This is the rear shell of a mower's charging tower, which stands outdoors all season and houses a circuit board that needs air. Measure x backward from the joint with the front shell, y from the centre line and z from the lawn. The joint is an arch through (y, z) = (0, 174), (±94, 143), (±114, 112), (±125, 73) and (±132, 12), and the front's lip enters it by 6 mm, 3.1 mm inside the outline. Four 4.2 × 13 mm screws with 8 mm heads go forward into bosses that end at x = 0, at (±98, 60) and (±66, 118). Two more come up through the base plate, whose top is at z = 12, at x = 34, y = ±45. The rear face carries an M8 supply socket at (0, 70), for a plug up to 16 mm across, and M8 wire terminals at (±18, 45). Nothing may reach beyond x = 65. Yearly need: 20,000.

Sun and rain on a visible part point to ASA, injection moulded with a 2.5 mm wall. The shell is drawn along x, so the arch narrows toward the rear face at x = 40, which gives it draft. The front's lip inside the joint sheds water that runs down the outside.

The screws are only 13 mm long, so they sit in wells of 9 mm bore that run in from the back and leave 3 mm under each head at the joint. Two pads at the lower edge take the screws from the plate; a slide from below forms their holes. The socket and terminals pass through 8.2 mm holes. A half-round hood, 12 mm deep, keeps rain off the plug and is open below so that it drains. Six slots, 2 mm high, low on the flanks let air in.

The part in CadQuery (millimetres):

```python
"""Tower back. X runs forward here, against the brief's x: the joint lies at X = -467 and the rear face at X = -507. Y and Z are the brief's y and z."""

import math
import cadquery as cq

GROUND = 12  # top of the dock's plate
TOWER_X, TOWER_BACK, TOWER_WALL = -467, -507, 2.5
TOWER_ARCH = [(0, 174), (34, 174), (68, 172), (95, 144), (116, 113), (126, 74), (132, 30), (135, -10), (120, -50), (0, -50)]
TOWER_BACK_ARCH = [(0, 161), (28, 161), (56, 159), (78, 136), (94, 107), (103, 71), (108, 29), (111, -10), (100, -36), (0, -36)]
TOWER_SCREWS = [(s * y, z) for y, z in ((98, 60), (66, 118)) for s in (-1, 1)]
TOWER_FEET = [(-501, s * 45) for s in (-1, 1)]
JACK_AT, TERMINAL_Y, TERMINAL_Z = (0, 70), 18, 45
VENT_SLOTS = (52, 57, 62)
BIG = (3.4, 8.4, 4.6)
SIDES = (-1, 1)


def tan(degrees):
    return math.tan(math.radians(degrees))


def block(x0, x1, y0, y1, z0, z1):
    return cq.Solid.makeBox(abs(x1 - x0), abs(y1 - y0), abs(z1 - z0), cq.Vector(min(x0, x1), min(y0, y1), min(z0, z1)))


def pin(tip, root, d, draft=0.6):
    """A round boss or core pin: d across at its tip, wider by the draft toward its root."""
    at = cq.Vector(*tip)
    way = cq.Vector(*root) - at
    if draft:
        return cq.Solid.makeCone(d / 2, d / 2 + way.Length * tan(draft), way.Length, at, way)
    return cq.Solid.makeCylinder(d / 2, way.Length, at, way)


def pilot(mouth, end, d):
    """A cored hole for a thread-forming screw, d across at its mouth."""
    return pin(mouth, end, d, -0.55)


def closed_solid(faces):
    return cq.Solid.makeSolid(cq.Shell.makeShell(faces)).fix()


def frustum(*rings):
    """A solid with flat sides through rings of corners."""
    sides = [[a[k - 1], a[k], b[k], b[k - 1]] for a, b in zip(rings, rings[1:]) for k in range(len(a))]
    return closed_solid([
        cq.Face.makeFromWires(cq.Wire.makePolygon([cq.Vector(*p) for p in corners], close=True))
        for corners in (*sides, rings[0], rings[-1])
    ])


def closed_curve(points):
    """A smooth ring through the points, in six arcs."""
    count = len(points)
    at = lambda k: points[k % count]
    way = lambda k: ((at(k + 1) - at(k - 1)) * 8 - (at(k + 2) - at(k - 2))) * (1 / 12)
    ends = [round(k * count / 6) for k in range(7)]
    return cq.Wire.assembleEdges([
        cq.Edge.makeSpline(
            [at(k) for k in range(a, b + 1)],
            tangents=[way(a), way(b)],
            parameters=[float(k) for k in range(b - a + 1)],
            scale=False,
        )
        for a, b in zip(ends, ends[1:])
    ])


def skin(net, blends, up, wall=0):
    """A smooth body, symmetric about y = 0. Each row of the net runs from the open side to the top, up; the rows' points form closed
    rings, of which the first and the last are flat. Flanks between the rings meet in blends. With wall: the room inside."""
    up, rows = cq.Vector(*up), [[cq.Vector(*p) for p in row] for row in net]
    rows += [[cq.Vector(p.x, -p.y, p.z) for p in row] for row in rows[-2:0:-1]]
    count = len(rows)
    rows = [[(a + b * 4 + c) * (1 / 6) for a, b, c in zip(rows[j - 1], rows[j], rows[(j + 1) % count])] for j in range(count)]
    hand = math.copysign(1, sum(rows[j - 1][0].cross(rows[j][0]).dot(up) for j in range(count)))
    lines = []
    for j, row in enumerate(rows):
        moved = []
        for k, p in enumerate(row):
            run = (rows[(j + 1) % count][k] - rows[j - 1][k]) * hand
            below = run.cross(p - row[k - 1]).normalized() if k else None
            above = run.cross(row[k + 1] - p).normalized() if k < len(row) - 1 else up
            if below is None:
                flat = above - up * above.dot(up)
                moved.append(p - flat * (wall / flat.dot(above)) - up * float(wall > 0))
            else:
                moved.append(p - (below + above) * (wall / (1 + below.dot(above))))
        line = [moved[0]]
        for a, p, b, size in zip(moved, moved[1:], moved[2:], blends):
            size = min(size, 0.42 * (a - p).Length, 0.42 * (b - p).Length)
            start, end = p + (a - p).normalized() * size, p + (b - p).normalized() * size
            line += [start, (start + p * 2 + end) * 0.25, end]
        lines.append([*line, moved[-1]])
    rings = [closed_curve(ring) for ring in zip(*lines)]
    bands = [rings[k:k + 2] for k in range(0, len(rings), 3)] + [rings[k:k + 3] for k in range(1, len(rings) - 2, 3)]
    faces = [
        face
        for band in bands
        for face in cq.Solid.makeLoft(band, len(band) == 2).Faces()
        if face.geomType() != "PLANE"  # the flanks without the loft's end caps
    ]
    return closed_solid([*faces, cq.Face.makeFromWires(rings[0]), cq.Face.makeFromWires(rings[-1])])


def tower_back_body(wall=0):
    net = [[(TOWER_X + 2, y * 1.004, z + 0.3), (TOWER_X - 9, y * 0.996, z - 0.5), (TOWER_BACK + 5, v, w), (TOWER_BACK, v * 0.9, 60 + (w - 60) * 0.9)] for (y, z), (v, w) in zip(TOWER_ARCH, TOWER_BACK_ARCH)]
    return skin(net, (1.5, 5), (-1, 0, 0), wall)


def tower_foot(x, y, wall_x):
    """A pad on the shell's lower edge for a screw from under the plate."""
    end = x + math.copysign(4.2, x - wall_x)
    return frustum(*([(u, y - w, GROUND), (u, y + w, GROUND), (u, y + w, GROUND + 7.5 + w), (u, y - w, GROUND + 7.5 + w)] for u, w in ((end, 3.7), (wall_x, 3.9))))


def make_tower_back():
    back = (
        cq.Workplane(obj=tower_back_body())
        .cut(tower_back_body(TOWER_WALL))
        .cut(block(TOWER_X, TOWER_X + 9, -150, 150, -70, 200))
        .cut(block(-530, -460, -150, 150, -70, GROUND))
    )

    mid_wall = tower_back_body(TOWER_WALL / 2)
    for y, z in TOWER_SCREWS:  # screw wells
        well = cq.Workplane(obj=pin((TOWER_X, y, z), (TOWER_BACK - 1, y, z), 13.4)).intersect(mid_wall)
        back = (
            back.union(well)
            .cut(pin((TOWER_X - 3, y, z), (TOWER_BACK - 1, y, z), 9))
            .cut(pin((TOWER_X + 1, y, z), (TOWER_X - 4, y, z), BIG[2], 0))
        )

    for x, y in TOWER_FEET:
        back = back.union(tower_foot(x, y, TOWER_BACK + 1)).cut(pilot((x, y, GROUND), (x, y, GROUND + 13), BIG[0]))

    for z in VENT_SLOTS:
        for s in SIDES:
            back = back.cut(block(TOWER_BACK - 1, TOWER_X - 14, s * 107, s * 140, z - 1, z + 1))

    tip, root = (TOWER_BACK - 12, *JACK_AT), (TOWER_BACK + 1, *JACK_AT)  # a hood over the supply's plug
    below = (
        cq.Workplane("XZ")
        .polyline([(tip[0] - 1, tip[2]), (root[0] + 1, tip[2] - 1), (root[0] + 1, tip[2] - 15), (tip[0] - 1, tip[2] - 15)])
        .close()
        .extrude(15, both=True)
    )
    hood = cq.Workplane(obj=pin(tip, root, 22, 1)).cut(pin(tip, root, 18.4, -1)).cut(below)
    back = back.union(hood)

    for y, z in (JACK_AT, (-TERMINAL_Y, TERMINAL_Z), (TERMINAL_Y, TERMINAL_Z)):
        back = back.cut(pin((TOWER_BACK - 1, y, z), (TOWER_BACK + 4, y, z), 8.2, 0))
    return back


result = make_tower_back()
```
